Close the lower end of an air cylinder whose housing bolts flat onto a robot adapter, so nothing may stand out past the mounting face, the datum for depths here. The housing has a recess 99.8 mm across and 3.7 deep, then a seat 81.4 across; a 3 mm airway centred 9 deep in that seat must stay open. In the recess floor, on an 89 mm circle with angles from the airway side, are six M4 threads from 30° at even spacing and a 3 mm pin at 180° that stands out 2.5 mm. It must seal 8 bar, stop a piston that lands on its middle with up to 3,860 N, and come out easily for seal changes; we make 400 a year.

The airway's near edge is 7.5 mm deep, so that is where the inner face must end. I set the cap 0.2 mm below the mounting face and make it 7.3 thick. It is turned from 7075-T6 bar, drilled, tapped and anodised.

A flange 99.5 across and 3.5 thick lies in the recess, and a spigot of 81.28 fills the seat. The spigot's groove, 79 at the root and 2 wide, holds a 1.5 mm O-ring in a 1.2 mm gap, a squeeze of 20 percent.

At 8 bar the seat's area gives 4,160 N, or about 690 N on each M4 screw. Their heads lie in 90° countersinks, because a flange this thin can't hide a cylindrical head. The pin has a loose 3.7 mm hole. Two M3 threads through the flange let screws push against the recess floor and jack the cap out against its O-ring.

CAD program (FreeCAD, mm):

```python
"""Cap. z = 0 is its outer face, 0.2 mm below the housing's mounting face; +Z points into the cylinder and +X to the airway side."""

import math
import FreeCAD as App
import Part
from FreeCAD import Vector

M3 = (3, 0.5, 2.5)
MOUTH = 0.3  # chamfer on tapped and reamed holes
EDGE = 0.3  # broken edges
LEAD = 0.5  # lead-in of pilots and pockets
SEAT_D = 81.4
CAP_D, CAP_FLANGE_T, CAP_T, CAP_PLAY = 99.5, 3.5, 7.3, 0.12
CAP_GROOVE_D = 79
CAP_GROOVE_Z = 4.4
CAP_GROOVE_W = 2
CAP_SCREWS = 6
CAP_SCREW_R = 44.5
CAP_SCREW_START = 30
CAP_HOLE_D = 4.5
CAP_SINK_D = 9.2
CAP_PIN_HOLE_D = 3.7
CAP_PIN_AT = (-CAP_SCREW_R, 0)
CAP_JACK_START = 60  # two M3 threads jack the cap out for a change of seals


def turned(x, y, angle):
    c, s = math.cos(math.radians(angle)), math.sin(math.radians(angle))
    return x * c - y * s, x * s + y * c


def cap_screws():
    return [turned(CAP_SCREW_R, 0, CAP_SCREW_START + k * 360 / CAP_SCREWS) for k in range(CAP_SCREWS)]


def cap_jacks():
    return [turned(CAP_SCREW_R, 0, CAP_JACK_START + a) for a in (0, 180)]


def half_section(points):
    """Half of a turned section, from (diameter, z) corners."""
    corners = [Vector(d / 2, 0, z) for d, z in points]
    return Part.Face(Part.makePolygon(corners + corners[:1]))


def groove(outer_d, root_d, z, width):
    return half_section([(root_d, z), (outer_d, z), (outer_d, z + width), (root_d, z + width)])


def revolved(section):
    return section.revolve(Vector(0, 0, 0), Vector(0, 0, 1), 360)


def countersunk_hole(x, y, radius, sink_radius):
    """Through hole with a 90 degree countersink in the outer face."""
    hole = Part.makeCylinder(radius, CAP_T, Vector(x, y, 0))
    sink = Part.makeCone(sink_radius, 0, sink_radius, Vector(x, y, 0))
    return hole.fuse(sink)


spigot_d = SEAT_D - CAP_PLAY
cap = revolved(half_section([(0, 0), (CAP_D - 2 * EDGE, 0), (CAP_D, EDGE), (CAP_D, CAP_FLANGE_T - LEAD), (CAP_D - 2 * LEAD, CAP_FLANGE_T),
                             (spigot_d, CAP_FLANGE_T), (spigot_d, CAP_T - EDGE), (spigot_d - 2 * EDGE, CAP_T), (0, CAP_T)]))
cap = cap.cut(revolved(groove(SEAT_D, CAP_GROOVE_D, CAP_GROOVE_Z, CAP_GROOVE_W)))
for x, y in cap_screws():
    cap = cap.cut(countersunk_hole(x, y, CAP_HOLE_D / 2, CAP_SINK_D / 2))
cap = cap.cut(Part.makeCylinder(CAP_PIN_HOLE_D / 2, CAP_T, Vector(*CAP_PIN_AT, 0)))
for x, y in cap_jacks():
    cap = cap.cut(countersunk_hole(x, y, M3[0] / 2, M3[0] / 2 + MOUTH))

result = cap.removeSplitter()
Part.show(result)
```
